An oven door hangs on two hinge plates, each screwed to a thin sheet-steel rail in the cabinet. The rail is too thin to hold a thread, and this part gives the screws their hold. Measure x to the right and y backward from the door's pivot axis.

1. Two M5 screws enter at x -30 and x -4, both at y 37. They reach up to 7.0 mm into the part, and at the upper hinge the rail closes its far side, so their tips must not come through.
2. The rail offers a flat band from y 26.6 to y 50.2. The part must stay on it for good, because nobody can reach it with a spanner later.
3. The door's weight and a hand on its handle put 130 N on the lower pivot, at y 0. The hinge plate's rear edge, at y 45, is the fulcrum.
4. Each oven takes two: 4,000 a year.

The screws sit only 8 mm in front of the fulcrum, so they feel much more than 130 N: 130 x 45 / 8 = 730 N for the two. Even on one of them that is light for M5 in steel, provided there are enough turns of thread.

I use 7.94 mm plate in S235, which welds readily. A 7.0 mm screw reach gives nearly nine turns at 0.8 mm pitch and leaves 0.9 mm before the far face.

The outline is 50 x 19 mm with 2 mm corners, laser-cut. Each hole then has 12 mm to the nearer end and 9.5 mm to the sides. The part covers y 27.5 to 46.5, so the rail's flat band stays free behind it for a stitch weld. The holes are drilled and tapped right through before welding. Paint follows with the cabinet.

CAD program (CadQuery, mm):

```python
"""Hinge block. The tapped pad of a hinge plate, welded to a front rail"""

import cadquery as cq

THICK_PLATE = 7.94
M5_D = 5
HINGE_X = (-42, 8)
HINGE_SCREWS, HINGE_BLOCK_W = [(-30, 37), (-4, 37)], 19

hinge_block = (
    cq.Workplane("XY")
    .center(sum(HINGE_X) / 2, HINGE_SCREWS[0][1])
    .rect(HINGE_X[1] - HINGE_X[0], HINGE_BLOCK_W)
    .extrude(THICK_PLATE)
    .edges("|Z")
    .fillet(2)
)
screw_holes = cq.Workplane("XY").pushPoints(HINGE_SCREWS).circle(M5_D / 2).extrude(THICK_PLATE)

result = hinge_block.cut(screw_holes)
```
